- Lever arm of a wing corkscrew. Pressed down by hand, it lifts a ringed rod. Two per product, one each side; 400,000 a year.
- Datum: the pivot, arm hanging; "out" is away from the rod.
- Pivot pin 4.85 mm, in a slot 6.0 mm wide, narrowing to 5.7 mm at the rod's axis.
- Rod axis 16.5 mm in. Rings 11.2 mm across on a 5.4 mm core, pitch 7.85 mm, 3.2 mm thick, flanks sloping 4 degrees, then crowned at 8 mm radius beyond 7.3 mm diameter. A gap is centred 3.4 mm below the pivot.
- Swing 2.4 to 159.5 degrees, stopped by a post 2.5 mm out at 40 mm down, and by an edge 1.6 mm in and 13.9 mm up.
- Raised, it clears a handle reaching 6.3 mm out at 43 mm up.
- Lifts 200 N, 400 N in overload, for at most 40 N by hand.
- Room: 115 mm below the pivot.
- Damp, wine.

Teeth, hub and arm come out together as a zinc die casting, chromed. It is symmetric about its parting, so one shape serves both sides.

The pitch radius is 12.5 mm, which puts the pitch line 4 mm from the rod's axis. Lifting 200 N takes 2.5 N m, or 28 N at the middle of a pad 89.5 mm from the pivot, leaving room for friction.

Six teeth stand 36 degrees apart, shaped to roll on the crowned rings. The last one lifts nothing, so it is cut back flat for the casting gate.

The arm runs 3.5 mm outside the pivot. Its neck, 5.8 mm thick and 5.2 mm wide, sees about 75 MPa at 200 N before friction. Beyond it the arm thins from 6.1 to 3.6 mm as the bending falls, and widens to a 10 mm round pad for the hand.

The hub is 5.4 mm thick, 0.2 mm more than the sector, so it does the rubbing.

The model, in CadQuery:

```python
"""Wing. The right wing, hanging straight down from its pivot."""

from math import asin, cos, degrees, pi, radians, sin, tan
import cadquery as cq

MODULE = 2.5
PITCH = pi * MODULE
PITCH_R = 12.5  # ten teeth to a full circle
TEETH = 6
TIP_R, ROOT_R, TOOTH_FILLET = 13.55, 10.6, 0.3
KNEE_R = 1.5  # blends a tooth's arched face into its straight root
BACKLASH = 0.3
PIVOT_X = 16.5
PIVOT_Z = 78
SPINDLE_D = 11.2
TOP_RING = 60
RING_T = 3.2
ROOT_FILLET = 0.4
RING_DRAFT, CROWN_D, CROWN_R = 4, 7.3, 8  # a ring's flanks are nearly flat out to this diameter, and crowned from there
RINGS = 6
WORM_L = 67
SECTOR_T, SECTOR_DRAFT = 5.2, 1
HUB_T, PIVOT_HOLE, HOLE_LEAD = 5.4, 5.15, 0.3  # the hub stands proud of the sector and runs between the cheeks
GATE_FLAT = 12  # the last tooth lifts nothing and is cut back to this, so that the gate's scar clears the rack
ARM_OFFSET, ARM_L = 3.5, 94.5
PAD_W = 10  # at the round end of the arm
WING_NECK_W, WING_NECK_L, WING_NECK_FILLET = 5.8, 18.5, 2.5
RECESS = (4.3, 8.5, 1.5)  # in both faces of the sector: inner radius, outer radius, depth
ARM = [(20.7, 6.1, 1, 7.4), (55, 4.6, 1.7, 7.8), (ARM_L - PAD_W / 2, 3.6, 1, PAD_W)]
WING_STEP = (19, 6.2, 0.6, 6.4)  # the step up from the neck, which a bevel joins to the first row
DRAFT = 2  # of the arm
POSE = 24.3
COLLAR_Z = 14.5
PIVOT_LEVEL = COLLAR_Z + PIVOT_Z
FEED = radians(PITCH_R)  # travel of the spindle for a degree of the wings
TOOTH_STEP = PITCH / FEED
FIRST_TOOTH = 180 - POSE - (WORM_L + TOP_RING - (RINGS - 0.5) * PITCH - PIVOT_LEVEL) / FEED  # lies in the rack's lowest gap


def slope(angle):
    return tan(radians(angle))


def region(outline):
    """The flat face inside a closed outline."""
    return cq.Face.makeFromWires(outline.val())


def corners(face, *points):
    """The vertices of a face that lie nearest to the points."""
    return [min(face.Vertices(), key=lambda v: (v.Center() - cq.Vector(*p)).Length) for p in points]


def bar_section(width, depth, radius):
    """A rounded rectangle whose sides are drafted from the parting, y = 0."""
    x, y = width / 2, depth / 2
    edge = x - y * slope(DRAFT)
    section = region(
        cq.Workplane().polyline([(x, 0), (edge, y), (-edge, y), (-x, 0), (-edge, -y), (edge, -y)]).close()
    )
    return section.fillet2D(radius, [v for v in section.Vertices() if abs(v.Y) > y / 2])


def ring_flank(r):
    """Half the thickness of a ring at radius r, and the angle of its flank there."""
    past, draft = r - CROWN_D / 2, radians(RING_DRAFT)
    angle = asin(sin(draft) + max(past, 0) / CROWN_R)
    return RING_T / 2 - min(past, 0) * tan(draft) - CROWN_R * (cos(draft) - cos(angle)), degrees(angle)


def tooth():
    """One tooth along +x. Its flank is what the crown of a ring rolls out, which keeps 1.1 pairs of flanks in contact."""
    flank = []
    for k in range(5):
        r = CROWN_D / 2 + (SPINDLE_D - CROWN_D) / 2 * (k / 4)**2
        half, angle = ring_flank(r)
        x, y = PIVOT_X - r, (PIVOT_X - r - PITCH_R) / slope(angle)  # its normal runs through the pitch point
        turn = radians(((PITCH - BACKLASH) / 2 - half - y) / FEED)
        flank.append((x * cos(turn) - y * sin(turn), x * sin(turn) + y * cos(turn)))
    root = tuple(a + 8 * (b - a) for a, b in zip(flank[2], flank[4]))
    other = [(x, -y) for x, y in flank]
    profile = region(
        cq.Workplane()
        .moveTo(*flank[0])
        .threePointArc(flank[1], flank[2])
        .lineTo(*root)
        .lineTo(root[0], -root[1])
        .lineTo(*other[2])
        .threePointArc(other[1], other[0])
        .close()
    )
    profile = profile.intersect(region(cq.Workplane().circle(TIP_R))).clean().Faces()[0]
    profile = profile.fillet2D(TOOTH_FILLET, corners(profile, flank[0], other[0]))
    return profile.fillet2D(KNEE_R, corners(profile, flank[2], other[2]))


# the toothed sector and the neck, drawn in XY
one = tooth()
teeth = [one.moved(cq.Location((0, 0, 0), (0, 0, 1), FIRST_TOOTH - k * TOOTH_STEP)) for k in range(TEETH)]
sector = region(cq.Workplane().circle(ROOT_R)).fuse(*teeth).clean()
gate = region(cq.Workplane().moveTo(GATE_FLAT + TIP_R, 0).rect(2 * TIP_R, 2 * TIP_R))
sector = sector.cut(gate).Faces()[0]
sector = sector.fillet2D(ROOT_FILLET, [v for v in sector.Vertices() if v.Center().Length < ROOT_R + 0.01])
sector = sector.fillet2D(TOOTH_FILLET, [v for v in sector.Vertices() if v.X > GATE_FLAT - 0.001])
neck = region(cq.Workplane().moveTo(ARM_OFFSET, -WING_NECK_L / 2).rect(WING_NECK_W, WING_NECK_L))
sector = sector.fuse(neck).clean().Faces()[0]
sector = sector.fillet2D(
    WING_NECK_FILLET, corners(sector, (0, -ROOT_R), (ARM_OFFSET + WING_NECK_W / 2, -ROOT_R))
)

# drafted from the parting to both faces, and stood up in XZ
outline = sector.outerWire()
top = outline.offset2D(-SECTOR_T / 2 * slope(SECTOR_DRAFT), "intersection")[0]
drafted = cq.Solid.makeLoft([outline, top.moved(cq.Location((0, 0, SECTOR_T / 2)))], True)
wing = cq.Workplane(obj=drafted).rotate((0, 0, 0), (1, 0, 0), 90).mirror("XZ", union=True)

# the arm
step, *sections = [
    bar_section(thick, wide, edge).moved(cq.Location((ARM_OFFSET, 0, -at)))
    for at, thick, edge, wide in (WING_STEP, *ARM)
]
start = bar_section(WING_NECK_W - 0.1, SECTOR_T - 0.4, 0.5).moved(cq.Location((ARM_OFFSET, 0, 0.2 - WING_NECK_L)))
wing = wing.union(cq.Solid.makeLoft([s.outerWire() for s in (start, step, sections[0])], True))
wing = wing.union(cq.Solid.makeLoft([s.outerWire() for s in sections]))

# its round end
end_z = -ARM[-1][0]
side = region(cq.Workplane(origin=(ARM_OFFSET, -PAD_W / 2, end_z)).rect(PAD_W, PAD_W))
tip = sections[-1].intersect(side).Faces()[0]
wing = wing.union(
    cq.Solid.revolve(tip.outerWire(), [], 180, cq.Vector(0, 0, end_z), cq.Vector(1, 0, end_z))
)

# hub, pivot hole and recesses
hub, web, deep = RECESS
bore, end, face = PIVOT_HOLE / 2, HUB_T / 2, SECTOR_T / 2
wing = wing.union(cq.Workplane("XZ").circle(hub + 1).extrude(end, both=True))
hollow = (
    cq.Workplane()
    .polyline([(0, 0), (bore, 0), (bore, end - HOLE_LEAD), (bore + HOLE_LEAD, end), (hub, end), (hub + deep / 4, face - deep),
               (web - deep / 4, face - deep), (web, face), (web, HUB_T), (0, HUB_T)])
    .close()
    .revolve(360, (0, 0, 0), (0, 1, 0))
    .mirror("XZ", union=True)
)
wing = wing.cut(hollow)

result = wing
```
